Eighty a year, four per drone: the lever by which a push rod moves an elevon or rudder. Datum: the control surface's skin, directly over the hinge.

The rod is 2 mm wire with its end bent square. It must act exactly over the hinge, 19.75 mm above the skin, the same height as at the servo. It stays parallel to the fixed skin ahead of the hinge, while the surface swings 25° each way. It pushes and pulls with up to 60 N in mid-swing, and with up to 81 N at the ends, where the servo's 16 mm arm has turned 43° and reaches only 11.7 mm: 0.95 N m / 11.7 mm.

A plate 3 mm thick is bonded on the skin. It has a slot 2.2 mm wide and 14.2 mm long, in line with the rod, with its middle 19 mm behind the hinge. The lever stands in that slot and is bonded. Nothing may touch the skin ahead of the hinge. Outdoors, in sun.

The hole has to sit over the hinge, but the foot is 19 mm behind it, so the lever leans forwards. All of that lies in one plane, and I cut it flat from 2 mm ASA sheet, which stands sun and fits the slot with 0.2 mm to spare.

A 14 mm tab fills the slot and stops 0.2 mm above the skin. Shoulders of 4 mm on each side rest on the plate and set the height. The bending is worst at full swing, where the rod pulls at 25° to the plate and the foot's 19 mm adds to the leverage: 81 N × (16.75 mm × cos 25° + 19 mm × sin 25°) = 81 N × 23.2 mm = 1,880 N mm where the tab leaves the plate. On 2 × 14 mm that is 29 MPa. ASA yields at about 45 MPa when cool, but at only about 30 MPa at 60 °C in the sun. There it has nothing to spare but what the shoulders take, too little for a control surface. So the sheet must change: 2 mm aluminium 6082-T6, cut to the same outline and roughened for the bond, yields at about 250 MPa and stands the sun too.

From there the edges taper to a round eye of 4 mm radius. Its hole is drilled after the laser, to 2.1 mm, because a slack hole here becomes play in the control surface.

The part in CadQuery (millimetres):

```python
"""Horn. X aft from the hinge, Y out of the surface."""

import cadquery as cq

PLY = 3
SERVO_LUG_T = 1.5
SHAFT_W = PLY + SERVO_LUG_T / 2
ARM_T = 2
ARM_R = 16
ROD_D = 2
HORN_TAB = (12, 26)
PIN_W = SHAFT_W + ARM_R

a, b = HORN_TAB
boss = cq.Workplane("XY").center(0, PIN_W).circle(4).extrude(ARM_T)
result = (
    cq.Workplane("XY")
    .polyline([(a, 0.2), (b, 0.2), (b, PLY), (b + 4, PLY), (b + 4, PLY + 1.5), (2, PIN_W + 3), (-3, PIN_W - 2), (a - 4, PLY), (a, PLY)])
    .close()
    .extrude(ARM_T)
    .union(boss)
    .moveTo(0, PIN_W)
    .circle(ROD_D / 2 + 0.05)
    .cutThruAll()
)
```
